- Swings ±130° in a robot's fork, 132 mm wide inside, carrying the tool's drive.
- Datum: where the swing axis (J5) crosses the tool axis; "ahead" is towards the tool.
- Near side: reducer output, face 37 mm out, spigot Ø56, four M5 on Ø46. The fork's boss, Ø92, begins at 43.
- Far side: bearing quill on a face 52 out, spigot Ø24, three M4 on Ø36. Boss, Ø84, at 56. An end cap Ø24 × 4, pressed in 20 to 24 out, closes the quill's seat towards the cable and keeps the grease in.
- Front: Ø122 housing, joint 72 ahead, bore Ø117, six M4 on Ø107.
- Layshaft parallel to the tool axis, 36 to the far side; bearings 10 × 26 × 8 begin 21 and 44 ahead. A mitre pair, Ø21.4 each, turns it from a shaft in the quill. It drives a Ø50 gear, 60 to 68 ahead, in grease.
- Torch cable Ø20 on the tool axis, in a turning Ø28 liner from 48 ahead; seal 28 × 35 × 4.
- Peak torque 43 N m about J5.
- 400 a year.

A disc ahead of the axis and two cheeks reaching back to it leave the middle free for the cable. That open shape casts in sand without a core. A356 keeps the weight at the arm's end low.

The near cheek is 12.5 mm thick and the far block 33 mm, as it also houses the layshaft. Between them the cable has 46 mm, or 40 mm past the heads of the M5 screws; it bows up or down, where the gap is open. It enters over a 6 mm radius into a 25 mm throat.

Both J5 seats must share one axis. A Ø26 hole through the near cheek lets the quill's seat be bored from the same side, in one set-up. Ø7 holes through the far block admit the driver for the four M5 screws. At 43 N m each of these holds 43 / (4 × 0.023) = 467 N by friction.

The cheek's outer face stands 3.5 mm off the fork's boss. A pocket in front takes the gear, with an O-ring groove round it, and two Ø6 flutes lead grease past the layshaft's bearings.

The part in build123d (millimetres):

```python
"""Wrist body. The origin is the brief's datum; ahead is -x, the near side -y."""

import math
from collections import namedtuple
from functools import cache
from build123d import *

Seat = namedtuple("Seat", "way at d depth centre lead", defaults=((0, 0), True))  # a round bore sunk from a face, with its lead-in
Flat = namedtuple("Flat", "way at outline height")  # a machined face, and the height cleared above it
Pilot = namedtuple("Pilot", "way at d height outer")  # a spigot that stands on the shoulder "at", cleared out to "outer"
Screws = namedtuple("Screws", "way at points m length grip fine", defaults=(None,))  # heads bear at "at"; the thread begins "grip" lower
PITCH = {3: 0.5, 4: 0.7, 5: 0.8, 6: 1, 8: 1.25, 10: 1.5}
CLEARANCE = {3: 3.4, 4: 4.5, 5: 5.5, 6: 6.6, 8: 9, 10: 11}
WASHER = {5: (5.3, 10, 1), 6: (6.4, 12, 1.6), 8: (8.4, 16, 1.6), 10: (10.5, 20, 2)}
COUNTERBORE = {3: 6.5, 4: 8, 5: 10, 6: 11, 8: 15}
LEAD_IN = 0.5
FLOAT = 0.01
PILOT_PLAY = 0.08  # what the front spigot is under the housing's bore; it centres only a spur pair, whose backlash takes it
NOTCH, NOTCH_DEPTH = 5, 3  # each axis has a notch in both its links, and is at zero when a 5 mm key lies in the two
ACROSS = {"X": Plane.YZ, "Y": Plane.XZ, "Z": Plane.XY}


def polar(radius, angle, centre=(0, 0)):
    return centre[0] + radius * math.cos(math.radians(angle)), centre[1] + radius * math.sin(math.radians(angle))


def bolt_circle(d, count, start=0, centre=(0, 0)):
    return [polar(d / 2, start + 360 * k / count, centre) for k in range(count)]


def corners(u0, u1, v0, v1):
    return [(u0, v0), (u1, v0), (u1, v1), (u0, v1)]


def oblong(u0, u1, v0, v1, r):
    return [(u, v, r) for u, v in corners(u0 + r, u1 - r, v0 + r, v1 - r)]


def inset(outline, by):
    return [(u, v, r - by) for u, v, r in outline]


def sense(way):
    return -1 if way[0] == "-" else 1


def point(axis, at, uv=(0, 0)):
    u, v = uv[:2]
    return {"X": Vector(at, u, v), "Y": Vector(u, at, v), "Z": Vector(u, v, at)}[axis[-1]]


def across(axis, at):
    return Plane(point(axis, at), ACROSS[axis[-1]].x_dir, ACROSS[axis[-1]].z_dir)


def facing(way, at, uv=(0, 0)):
    """A place whose z looks the given way."""
    return Plane(point(way, at, uv), ACROSS[way[-1]].x_dir, point(way, sense(way))).location


def spots(way, at, points):
    return [facing(way, at, uv) for uv in points]


def below(feature, depth):
    """The coordinate that lies so deep under a feature's face."""
    return feature.at - sense(feature.way) * depth


def arcs(outline):
    """For each circle of an outline: where the line arrives, the middle of its arc, where the line leaves, and r."""
    normals = []
    for (u0, v0, r0), (u1, v1, r1) in zip(outline, outline[1:] + outline[:1]):
        normals.append(math.degrees(math.atan2(v1 - v0, u1 - u0) - math.acos((r0 - r1) / math.hypot(u1 - u0, v1 - v0))))
    out = []
    for k, (u, v, r) in enumerate(outline):
        first, last = normals[k - 1], normals[k]
        sweep = (last - first) % 360 if r > 0 else -((first - last) % 360)
        out.append((*(polar(r, a, (u, v)) for a in (first, first + sweep / 2, last)), r))
    return out


def contour(outline):
    """The face inside an outline."""
    if len(outline) == 1:
        return Face(Wire.make_circle(outline[0][2], Plane(outline[0][:2])))
    bends, edges = arcs(outline), []
    for this, following in zip(bends, bends[1:] + bends[:1]):
        edges += [Edge.make_three_point_arc(*this[:3]), Edge.make_line(this[2], following[0])]
    return Face(Wire(edges))


def prism(outline, axis, low, high):
    return Solid.extrude(across(axis, low) * contour(outline), point(axis, high - low))


def slab(outline, axis, low, high, mid, edges=(0, 0), draft=1.5):
    """A cast form: the outline at the parting "mid", drafted toward "low" and "high", where its edges are rounded."""
    slope = math.tan(math.radians(draft))
    with BuildPart() as form:
        loft([across(axis, at) * contour(inset(outline, abs(at - mid) * slope)) for at in sorted({low, mid, high})], ruled=True)
        for end, edge in zip((low, high), edges):
            if edge:
                fillet([e for e in form.edges() if abs(e.center().dot(point(axis, 1)) - end) < 1e-3], edge)
    return form.part


def spun(profile, way="+Z", centre=(0, 0)):
    """A round body from (radius, place along the axis); a third number rounds that corner."""
    with BuildPart() as form:
        with BuildSketch(Plane(point(way, 0, centre), ACROSS[way[-1]].x_dir, ACROSS[way[-1]].x_dir.cross(point(way, 1)))) as section:
            Polygon(*[p[:2] for p in profile], align=None)
            for p in profile:
                if len(p) > 2:
                    fillet(section.vertices().sort_by_distance((p[0], p[1], 0))[0], p[2])
        revolve(axis=Axis(point(way, 0, centre), point(way, 1)))
    return form.part


def cut(*tools):
    add(list(tools), mode=Mode.SUBTRACT)


def holes(way, at, points, d, depth):
    with Locations(*spots(way, at, points)):
        Cylinder(d / 2, depth, align=(Align.CENTER, Align.CENTER, Align.MAX), mode=Mode.SUBTRACT)


def sink(*seats):
    for seat in seats:
        r = seat.d / 2
        mouth = [(r + LEAD_IN, 0), (r, -LEAD_IN)] if seat.lead else [(r, 0)]
        cut(facing(seat.way, seat.at, seat.centre) * spun([(0, 0), *mouth, (r, -seat.depth), (0, -seat.depth)]))


def face_off(*flats):
    for flat in flats:
        cut(prism(flat.outline, flat.way, flat.at, below(flat, -flat.height)))


def spigot(pilot):
    r, h, out = pilot.d / 2, pilot.height, pilot.outer / 2
    cut(facing(pilot.way, pilot.at) * spun([(r, 0), (out, 0), (out, h + 8), (0, h + 8), (0, h), (r - LEAD_IN, h), (r, h - LEAD_IN)]))


def pass_through(screws, head_room=0):
    """Clearance holes, and counterbores if the heads are sunk."""
    holes(screws.way, screws.at, screws.points, CLEARANCE[screws.m], screws.grip)
    if head_room:
        holes(screws.way, below(screws, -head_room), screws.points, COUNTERBORE[screws.m], head_room)


def pitch_of(screws):
    return screws.fine or PITCH[screws.m]


def core_of(screws):
    return round(screws.m - pitch_of(screws) + 0.01, 1)


def tap_depths(screws):
    """Depth of the thread and of its core hole."""
    thread = math.ceil(screws.length - screws.grip + 2 * pitch_of(screws))
    return thread, thread + math.ceil(2 * pitch_of(screws))


def tap_for(*sets):
    for screws in sets:
        thread, core = tap_depths(screws)
        holes(screws.way, below(screws, screws.grip), screws.points, screws.m, thread)
        holes(screws.way, below(screws, screws.grip), screws.points, core_of(screws), core)


def drill_on(ports, depth):
    """The core holes of grease ports go on into the room."""
    holes(ports.way, ports.at, ports.points, core_of(ports), depth)


def tube(way, low, high, d, bore=0, centre=(0, 0)):
    return spun([(bore / 2, low), (d / 2, low), (d / 2, high), (bore / 2, high)], way, centre)


STOCK = 3
CORD_ROOM = 1.6
CORD_GROOVE = 2.65
StrainWave = namedtuple("StrainWave", "body flange flange_t pcd n m depth out_z out_d out_pcd out_n out_thread in_z in_d in_pcd shaft bore ratio")
J5_GEARBOX = StrainWave(62, 80, 6, 72, 8, 3, 19, 22.5, 56, 46, 4, 7.5, 26.5, 8, 0, 8, 0, 80)  # flat size 17
Bearing = namedtuple("Bearing", "bore outer width")
LAY_BEARING = Bearing(10, 26, 8)
WRIST_SEAL = Bearing(28, 35, 4)
J6_MODULE = 1
LAY_TEETH = 24
J6_GEAR_TEETH = 48


def output_points(unit, centre=(0, 0)):
    return bolt_circle(unit.out_pcd, unit.out_n, 0 if unit.out_n % 2 else 180 / unit.out_n, centre)


def ports(way, at, points):
    return Screws(way, at, points, 8, 8, 0, 1)  # DIN 908 and DIN 906, M8x1


def zero_notch(way, face, radii, angle, centre=(0, 0), depth=NOTCH_DEPTH):
    return Flat(way, face - sense(way) * depth, [(*polar(r, angle, centre), NOTCH / 2) for r in radii], depth)


J5_ZERO = ((59, 65), 166)
J5_SEAT = -59.5
NEAR_BOSS_R = 46
WRIST_R = 61
WRIST_REAR = -48
WRIST_FRONT = -72
J5_OUTPUT, CHEEK_INSIDE, BLOCK_INSIDE, BLOCK_FACE = J5_SEAT + J5_GEARBOX.out_z, -27, 19, 52
GEAR_ROOM_FLOOR = -55
LAY_Y = J6_MODULE * (LAY_TEETH + J6_GEAR_TEETH) / 2
LAY_BEARINGS = (21, 44)
CHEEK, WRIST_BLOCK = [(0, 0, 34), (-52, 28, 6), (-52, -28, 6)], [(0, 0, 32), (-52, 16, 6), (-52, -16, 6)]
HOUSING_BORE = 117
WRIST_PILOT = Pilot("-X", WRIST_FRONT + 3, HOUSING_BORE - PILOT_PLAY, 3, 2 * WRIST_R + 8)
GEAR_ROOM = Flat("-X", GEAR_ROOM_FLOOR, [(0, 0, 28), (LAY_Y, 0, 16)], GEAR_ROOM_FLOOR - WRIST_FRONT)
WRIST_RING = [(0, 0, 48), (LAY_Y, 0, 19)]  # the middle of the O-ring that closes this room against the J6 housing
WRIST_PORTS = [(ports("+Z", 28, [(-2, 40)]), 20), (ports("+Z", 58, [(-61, -12)]), 36)]  # with their depths: grease goes in at the mitre pair and out at the spur pair
WRIST_PORT_SEATS = [Seat("+Z", port.at + 5, 10, 5, port.points[0], False) for port, _ in WRIST_PORTS]
WRIST_NOTCH = zero_notch("+Y", WRIST_R, *J5_ZERO, depth=5)
LAY_SEAT = Seat("-X", GEAR_ROOM_FLOOR, LAY_BEARING.outer + FLOAT, -GEAR_ROOM_FLOOR - LAY_BEARINGS[0], (LAY_Y, 0))  # the outer rings slide in; its floor and the spacer's screw place them
GREASE_FLUTES, FLUTE_D, FLUTE_DEPTH = [polar(LAY_BEARING.outer / 2, a, LAY_SEAT.centre) for a in (144, 216)], 6, 42  # they lead the grease past those bearings, from the mitre pair to the spur pair
MITRE_ROOM = Seat("-X", -LAY_BEARINGS[0], 22.5, LAY_BEARINGS[0], (LAY_Y, 0), False)
WRIST_SEAL_SEAT = Seat("-X", GEAR_ROOM_FLOOR, WRIST_SEAL.outer, WRIST_SEAL.width)
CABLE_HOLE = Seat("-X", below(WRIST_SEAL_SEAT, WRIST_SEAL.width), WRIST_SEAL.bore + 0.2, 3.5, lead=False)  # carries the J6 liner's rear end
J6_LINER_BORE = 25
BELL_FACE, BELL_R, BELL_WEB = -41, 6, oblong(-30, 24, -22, 22, 3)  # as J5 bends, the torch cable bows out from its guide's nose and lies on this bell mouth: radius 65 at 130 degrees
BELL_ROOM = Seat("+X", CHEEK[0][2], J6_LINER_BORE + 2 * BELL_R + 2, CHEEK[0][2] - BELL_FACE, lead=False)
BELL_THROAT = Seat("-X", below(CABLE_HOLE, CABLE_HOLE.depth), J6_LINER_BORE, 11, lead=False)
CHEEK_FACE = Flat("-Y", J5_OUTPUT - 2.5, [(0, 0, NEAR_BOSS_R + 4.5)], WRIST_R + J5_OUTPUT)  # its wall is cut across the back of the disc, 3.5 clear of the fork's cast boss
J5_OUTPUT_SEAT = Seat("-Y", CHEEK_FACE.at, J5_GEARBOX.out_d, 2.5)
BLOCK_FLAT = Flat("+Y", BLOCK_FACE, [(0, 0, NEAR_BOSS_R + 1)], 6)
QUILL_RING, QUILL_CORD = 24, 1.5  # the O-ring under the quill
QUILL_RING_ROOM = Seat("+Y", BLOCK_FACE, QUILL_RING + 4, 0.8 * QUILL_CORD, lead=False)
QUILL_SEAT = Seat("+Y", below(QUILL_RING_ROOM, QUILL_RING_ROOM.depth), QUILL_RING, BLOCK_FACE - BLOCK_INSIDE)
BORING_HOLE = Seat("-Y", J5_OUTPUT, QUILL_SEAT.d + 2, 14, lead=False)
CHEEK_INNER_FACE = Flat("+X", -31, oblong(CHEEK_INSIDE, CHEEK_INSIDE + 24, -48, 48, 10), 68)
J5_OUTPUT_SCREWS = Screws("+Y", CHEEK_INSIDE + WASHER[5][2], output_points(J5_GEARBOX), 5, 18, CHEEK_INSIDE + WASHER[5][2] - J5_OUTPUT)
DRIVER_HOLE = 7  # through the far block, for the driver of those screws
QUILL_SCREWS = Screws("+Y", BLOCK_FACE + 8, bolt_circle(36, 3), 4, 16, 8)
SPACER_GROOVE = (25, 4)  # diameter and width; the set screw's point stands in it
SPACER_SCREW = Screws("+Z", SPACER_GROOVE[0] / 2 + 10, [(-(sum(LAY_BEARINGS) + LAY_BEARING.width) / 2, LAY_Y)], 4, 10, 0)
SPACER_SCREW_SEAT = Seat("+Z", SPACER_SCREW.at + 6, 8, 6, SPACER_SCREW.points[0], False)
HOUSING_SCREWS = Screws("-X", WRIST_FRONT - 24, bolt_circle(107, 6, 30), 4, 35, 24)  # heads sunk in the front housing, under the flange of the tool's own reducer


@cache
def wrist_casting():
    def drafted(form, x, y):
        return form & slab(oblong(*x, *y, 3), "Z", -70, 70, 0, draft=1)

    with BuildPart() as body:
        add(drafted(tube("X", -90, -40, 2 * WRIST_R), (WRIST_FRONT - STOCK - 1, WRIST_REAR), (-80, 80)))
        add(drafted(prism(CHEEK, "Y", -50, -15), (-70, 50), (CHEEK_FACE.at - STOCK - 0.5, CHEEK_INSIDE + 2.5)))
        add(drafted(prism(WRIST_BLOCK, "Y", 10, 60), (-70, 50), (BLOCK_INSIDE, BLOCK_FACE + STOCK + 0.5)))
        add(drafted(prism(BELL_WEB, "X", -60, -30), (-56, BELL_FACE + STOCK), (-40, 40)))
    return body.part


with BuildPart() as body:
    add(wrist_casting())
    spigot(WRIST_PILOT)
    face_off(GEAR_ROOM, CHEEK_FACE, BLOCK_FLAT, CHEEK_INNER_FACE, WRIST_NOTCH)
    cut(prism(inset(WRIST_RING, -CORD_GROOVE / 2), "X", WRIST_FRONT, WRIST_FRONT + CORD_ROOM) - prism(inset(WRIST_RING, CORD_GROOVE / 2), "X", WRIST_FRONT, WRIST_FRONT + CORD_ROOM))
    holes("-X", GEAR_ROOM_FLOOR, GREASE_FLUTES, FLUTE_D, FLUTE_DEPTH)
    sink(LAY_SEAT, MITRE_ROOM, WRIST_SEAL_SEAT, CABLE_HOLE, BELL_THROAT, BELL_ROOM, J5_OUTPUT_SEAT, BORING_HOLE, QUILL_RING_ROOM, QUILL_SEAT, SPACER_SCREW_SEAT, *WRIST_PORT_SEATS)
    fillet(body.edges().filter_by(GeomType.CIRCLE).filter_by_position(Axis.X, BELL_FACE - 0.1, BELL_FACE + 0.1).sort_by(SortBy.RADIUS)[0], BELL_R)
    holes("+Y", BLOCK_FACE, J5_OUTPUT_SCREWS.points, DRIVER_HOLE, BLOCK_FACE - BLOCK_INSIDE + 2)
    pass_through(J5_OUTPUT_SCREWS)
    tap_for(HOUSING_SCREWS, QUILL_SCREWS, SPACER_SCREW)
    for port, depth in WRIST_PORTS:
        tap_for(port)
        drill_on(port, depth)

result = body.part
```
